Closing the inner end of a wheel motor, this piece backs a 136 mm hardened plate, 15 mm thick, against oil at up to 190 bar. From the face that meets that plate: an O-ring 118 x 2 must seal the joint, seven M10 screws of class 12.9 with 16 mm heads on 20 mm washers clamp it with 245 kN in all on a 102 mm circle, the first at the top, and 13 mm dowel sleeves, spring pins that slide further in if pushed, stand 6.5 mm out of the plate round the third and sixth. The screw holes are drained to the motor's case, so only its low pressure reaches the washers. A G1/4 plug with an 18 mm collar, 4.5 mm high with its sealing ring, over an 8 mm hole in the plate's middle, is where the motor is filled; the opposite motor faces it, so the cover may be up to 45 mm thick and nothing should stand out of it. It gets wet and muddy; 1,200 a year.

The cover is a turned disc of C45, 136 mm across to match the plate, then drilled, counterbored and painted. The face that meets the plate, the seats of washers and plug, and the thread stay bare: paint there would creep and slacken the screws.

If oil reached the whole face inside the O-ring's groove, 122.7 mm across, it would push with 225 kN; the screws hold 245 kN.

It is 31 mm thick, 26 in the middle: a plate held at the screw circle sees 1.24 x 19 x (51/26)² = 91 MPa. The filling hole about doubles that, which C45 bears.

The screw heads lie in 28 mm counterbores 13 mm deep: 2 mm of washer, 10 mm of head and 1 mm to spare. That leaves 18 mm under them, but 11.5 at the two sleeves, and 3 mm to the rim. The screw holes lie inside the O-ring, so the case's oil reaches the plain washers and would weep past them if they were dry: washers and heads are degreased and set in anaerobic flange sealant, under the washer and on top of it. The screws are tightened while it is wet, which leaves metal on metal, so it doesn't slacken them as paint would; it cures before the motor is filled.

The G1/4 thread starts 5 mm down in a 22 mm recess. The O-ring's groove is 1.5 mm deep in the other face, so the hardened plate needs none. Two 13 mm seats, 6.5 mm deep, take the sleeves.

CAD program (build123d, mm):

```python
"""End cover. The screw heads' face lies on z = 0, the face that meets the plate on z = 31; y is up."""

import math
from build123d import *

BARREL_D = 136
SEAM = 1.5
COVER_L = 31
TIE_R = 51
TIE_HOLE = 10.5
TIE_SINK_D = 28
TIE_SINK = 13  # washers and heads are set in flange sealant, on bare seats
SLEEVE_D = 13
COVER_SEAT = 6.5
SECTION_RING, CORD, GROOVE_W, GROOVE_DEPTH = 118, 2, 2.7, 1.5  # O-rings 118 x 2
FILL_SINK_D = 22
FILL_SINK = 5
G14 = (13.157, 1.337, 11.8)
POINT = 140
ROLLERS = 7
CHAMBERS = [90 + k * 360 / ROLLERS for k in range(ROLLERS)]  # angles of the screws, the first at the top
SLEEVES = CHAMBERS[2::3]
PIPE_THREAD = 15
ON_BASE = (Align.CENTER, Align.CENTER, Align.MIN)
UP, DOWN = (0, 0, 1), (0, 0, -1)


def polar(r, angle):
    return r * math.cos(math.radians(angle)), r * math.sin(math.radians(angle))


def round_bar(d, start, end, mode=Mode.ADD):
    with Locations((0, 0, start)):
        Cylinder(d / 2, end - start, align=ON_BASE, mode=mode)


def bore(d, start, end):
    round_bar(d, start, end, Mode.SUBTRACT)


def drill(at, along, d, depth, point=POINT):
    """A hole whose full diameter is depth deep; a point of 180 leaves it flat."""
    with Locations(Plane(at, z_dir=along)):
        Cylinder(d / 2, depth, align=ON_BASE, mode=Mode.SUBTRACT)
        if point < 180:
            with Locations((0, 0, depth)):
                Cone(d / 2, 0, d / 2 / math.tan(math.radians(point / 2)), align=ON_BASE, mode=Mode.SUBTRACT)


def tap(at, along, thread, length, depth, point=POINT):
    drill(at, along, thread[2], depth, point)
    drill(at, along, thread[0], length, 180)


def ring_groove(plane, ring):
    """The face groove of an O-ring of that bore, sunk along the plane's normal."""
    with BuildSketch(plane) as groove:
        Circle((ring + CORD + GROOVE_W) / 2)
        Circle((ring + CORD - GROOVE_W) / 2, mode=Mode.SUBTRACT)
    extrude(groove.sketch, amount=GROOVE_DEPTH, dir=plane.z_dir, mode=Mode.SUBTRACT)


def rims(part, d, *levels):
    """The circular edges of diameter d about the z axis, at those levels."""
    return [e for e in part.edges().filter_by(GeomType.CIRCLE) if abs(e.radius - d / 2) < 1e-3
            and any((e.arc_center - Vector(0, 0, z)).length < 1e-3 for z in levels)]


def tie_holes(length, sleeved):
    """For the cover screws; two are opened for the sleeves, so deep from the face that meets the plate."""
    for angle in CHAMBERS:
        drill((*polar(TIE_R, angle), 0), UP, TIE_HOLE, length, 180)
    for angle in SLEEVES:
        drill((*polar(TIE_R, angle), length), DOWN, SLEEVE_D, sleeved, 180)


with BuildPart() as cover:
    round_bar(BARREL_D, 0, COVER_L)
    chamfer(rims(cover, BARREL_D, 0, COVER_L), SEAM)
    tie_holes(COVER_L, COVER_SEAT)
    for angle in CHAMBERS:
        drill((*polar(TIE_R, angle), 0), UP, TIE_SINK_D, TIE_SINK, 180)
    bore(FILL_SINK_D, 0, FILL_SINK)
    tap((0, 0, FILL_SINK), UP, G14, PIPE_THREAD, COVER_L)
    ring_groove(Plane((0, 0, COVER_L), z_dir=DOWN), SECTION_RING)

result = cover.part
```
